An 8 kg battery, 260 mm wide, 220 mm long and 125 mm high, lies in a steel tray low in a wheeled robot. Lips on the tray, 25 mm high, hold it fore and aft; this part must keep it from lifting or sliding sideways when a wheel hits a kerb, which can throw it upward with about 160 N. It is fixed to the tray's floor, the datum, at two M4 threads 151 mm to either side of the middle, bears on the battery through a foam pad that is 4 mm thick when squeezed, and has to come off for battery changes, which are made from behind, over a skirt that reaches 82 mm above the tray's floor and under a deck 225 mm above it; 100 are made a year.

The hold-down must reach over the battery, stop it at both sides and come away with two screws. One bent strip does all three. I cut it from 1.9 mm mild steel, 40 mm wide, and bend it into a hat shape, feet first; powder coating protects it and covers the cut edges.

The legs stand 262 mm apart inside, so there is 1 mm beside the battery on each side. That lets the strap slide on easily and still stops the battery sliding. The underside of the top is 129 mm above the tray: 125 for the battery and 4 for the squeezed foam, which takes up the tolerance in height and keeps the pack from rattling.

The feet turn outward, where a driver reaches the screws from above. Each has a 4.5 mm hole at 151 mm and carries half of the 160 N, a light load for M4. The strap's top is 131 mm up, which leaves 94 mm under the deck. That is too little to lift it straight off, since its feet would have to rise 125 mm to pass over the battery. With both screws out and the battery's leads unplugged, it is raised about 40 mm, clear of the tray's lips, and drawn backward off the battery, its legs passing along the sides. Behind the battery it is tipped flat, so that it is only 40 mm high, and taken out over the skirt.

CAD program (build123d, mm):

```python
"""Battery strap."""

from build123d import *

T15 = 1.52
T2 = 1.9
T3 = 3.04
BEND_R = {T15: 2, T2: 2.5, T3: 4}
CLEAR = {3: 3.4, 4: 4.5, 5: 5.5, 6: 6.6, 8: 9}  # clearance holes, ISO 273
BATTERY = (260, 220, 125)
STRAP_X = 151
STRAP_PAD = 4


def rounded_outline(corners):
    """A face from corners (x, y, radius)."""
    with BuildSketch() as outline:
        Polygon(*[c[:2] for c in corners], align=None)
        for x, y, radius in corners:
            if radius:
                fillet(outline.vertices().sort_by_distance((x, y, 0))[0], radius)
    face = outline.face()
    return face if face.normal_at().Z > 0 else -face


def signs(*points):
    """Each point on both sides of the middle."""
    return [(side * x, *rest) for x, *rest in points for side in (1, -1)]


def holes(points, diameter, plane=Plane.XY, reach=30):
    """Through holes, as a list of cutters."""
    return [Solid.make_cylinder(diameter / 2, 2 * reach, Plane(plane.from_local_coords((*point, -reach)), x_dir=plane.x_dir, z_dir=plane.z_dir)) for point in points]


inside, top, r = BATTERY[0] / 2 + 1, BATTERY[2] + STRAP_PAD, BEND_R[T2]
half = [(inside, top, r), (inside, 0, r + T2), (STRAP_X + 10, 0, 0), (STRAP_X + 10, T2, 0), (inside + T2, T2, r), (inside + T2, top + T2, r + T2)]
with BuildPart() as strap:
    with BuildSketch(Plane.XZ):
        add(rounded_outline(half + [(-x, z, radius) for x, z, radius in half[::-1]]))
    extrude(amount=20, both=True)
    add(holes(signs((STRAP_X, 0)), CLEAR[4]), mode=Mode.SUBTRACT)

result = strap.part
```
